Light from eight small lamps on a circuit board has to reach eight windows in a front panel, over a metal cage that stands between them.

Coordinates: x from the middle of the group, y from the panel's front face, z from the case's underside.
- Lamps: on the board at y = 50.5, x = ±2.35, ±12.15, ±16.85 and ±26.65, less than 1.5 high, shining up.
- Windows: 3.2 square, straight ahead of the lamps, middle at z = 20.7, in a 1 mm panel.
- Board: top at z = 6.6, 1.6 thick, with 1.8 holes at x = ±21.4, y = 50.5 and 3 mm free below.
- Cage: flat roof at z = 16.35, from the panel back to y = 47.3. It may be rested on.
- Air slots begin at z = 29; stay below them.

Neighbouring lamps show different things, so their light must not mix noticeably. 80,000 groups a year, in warm indoor air.

Eight separate rods would mean eight pieces to place, so I mould them as one in clear polycarbonate. Each channel is 2.4 square, which leaves 0.4 all round in its window, and ends 0.2 behind the panel's face.

Light goes up a leg that starts 1.6 over the board, meets a face at 45 degrees and turns forward. Polycarbonate reflects totally beyond about 39 degrees, so the face needs no coating. These faces look upward and the legs point down with 0.75 degrees of draft, so a plain two-part mould needs no slides. The channels, ties, arms and pegs have 0.5 degrees, the pegs narrowing downward and the rest upward. Without draft they would drag in the mould and scuff the sides that guide the light, which are 2.4 high; this takes only 0.02 off each side of a channel at its top.

Two thin cross ties, 3 wide and 1.6 high, join the channels. They are kept few and small because some light crosses through them.

Two tapered posts stand on the board beside the legs. Their 1.6 pegs pass its holes and are melted into heads 3.2 across, so no screws are needed. Two small feet rest on the cage's roof at y = 16 and carry the front end.

CAD program (FreeCAD, mm):

```python
"""Light pipes. Eight channels, each with a 45 degree mirror over its lamp; x from the block's middle."""

import math

import FreeCAD as App
import Part
from FreeCAD import Vector

PORT_PITCH = 14.25
PORT_H = 8.95
CAGE_T = 0.25
PORT_X = [PORT_PITCH * (k - 1.5) for k in range(4)]
CAGE_H = PORT_H + 2 * CAGE_T
CAGE_LIFT = 0.3
GUIDE_X = [14.5 * (k - 1.5) + side * 4.9 for k in range(4) for side in (-1, 1)]  # light pipes of a block
GUIDE = 2.4
GUIDE_Z = 20.7
LED_Y = 50.5
TIE_Y, POST_X = (16, 43.5), (PORT_X[0], PORT_X[3])  # ties and posts of the light pipes
PEG_D = 1.6
PEG_HEAD = 0.6
BOARD_Z = 5
BOARD_T = 1.6
TOP = BOARD_Z + BOARD_T
CAGE_Z = TOP + CAGE_LIFT
staked = True

low, rear, draft = GUIDE_Z - GUIDE / 2, LED_Y + GUIDE / 2, 0.75
slight_draft = 0.5  # channels, ties and arms narrow upward from low, the pegs downward


def drafted_block(width, front, back, height, angle, back_top=None):
    """Block on low, centred on x = 0, narrowing upward; back_top sets another slope for its back."""
    inset = height * math.tan(math.radians(angle))
    if back_top is None:
        back_top = back - inset
    half = width / 2
    # the wedge narrows along its y, which is then turned up
    block = Part.makeWedge(
        -half, 0, -back, -back_top, -half + inset,
        half, height, -front, -front - inset, half - inset,
    )
    return block.rotated(Vector(0, 0, 0), Vector(1, 0, 0), 90).translated(Vector(0, 0, low))


# a channel with the mirror, drafted sides and front end
guide = drafted_block(GUIDE, 0.2, rear, GUIDE, slight_draft, back_top=rear - GUIDE)

# ties, and arms to the posts
ties = [drafted_block(2 * GUIDE_X[-1], y - 1.5, y + 1.5, 1.6, slight_draft) for y in TIE_Y]
arm = drafted_block(3, LED_Y - 6, LED_Y, 1.6, slight_draft, back_top=LED_Y)
arm_end = Part.makeCone(
    1.5, 1.5 - 1.6 * math.tan(math.radians(slight_draft)), 1.6, Vector(0, LED_Y, low), Vector(0, 0, 1), 180
)
# the front end of the arm is round too, but lies within the tie
arm = arm.fuse(arm_end)

# legs over the lamps
leg = drafted_block(GUIDE, LED_Y - GUIDE / 2, rear, low - TOP - 1.6, draft)
leg = leg.rotated(Vector(0, LED_Y, low), Vector(1, 0, 0), 180)  # narrows downward

# 4.3 heads long below the board, so that the drafted peg still fills its head
peg_length = BOARD_T + (0 if staked else 4.3 * PEG_HEAD)
peg = Part.makeCone(
    PEG_D / 2,
    PEG_D / 2 - peg_length * math.tan(math.radians(slight_draft)),
    peg_length,
    Vector(0, 0, 0),
    Vector(0, 0, -1),
)
post = Part.makeCone(1.25, 1.5, low - TOP).fuse(peg)
if staked:
    post = post.fuse(Part.makeCylinder(PEG_D, PEG_HEAD, Vector(0, 0, -BOARD_T - PEG_HEAD)))

foot = Part.makeCone(0.9, 1, low - CAGE_Z - CAGE_H)

pipes = ties[0].multiFuse(ties[1:] + [arm.translated(Vector(x, 0, 0)) for x in POST_X])
pipes = pipes.multiFuse([guide.translated(Vector(x, 0, 0)) for x in GUIDE_X])
pipes = pipes.multiFuse([leg.translated(Vector(x, 0, 0)) for x in GUIDE_X])
pipes = pipes.multiFuse([post.translated(Vector(x, LED_Y, TOP)) for x in POST_X])
pipes = pipes.multiFuse(
    [
        foot.translated(Vector(x, TIE_Y[0], CAGE_Z + CAGE_H))  # feet on the cage's roof
        for x in (PORT_X[0] + 2, PORT_X[3] - 2)
    ]
)

result = pipes.removeSplitter()
Part.show(result)
```
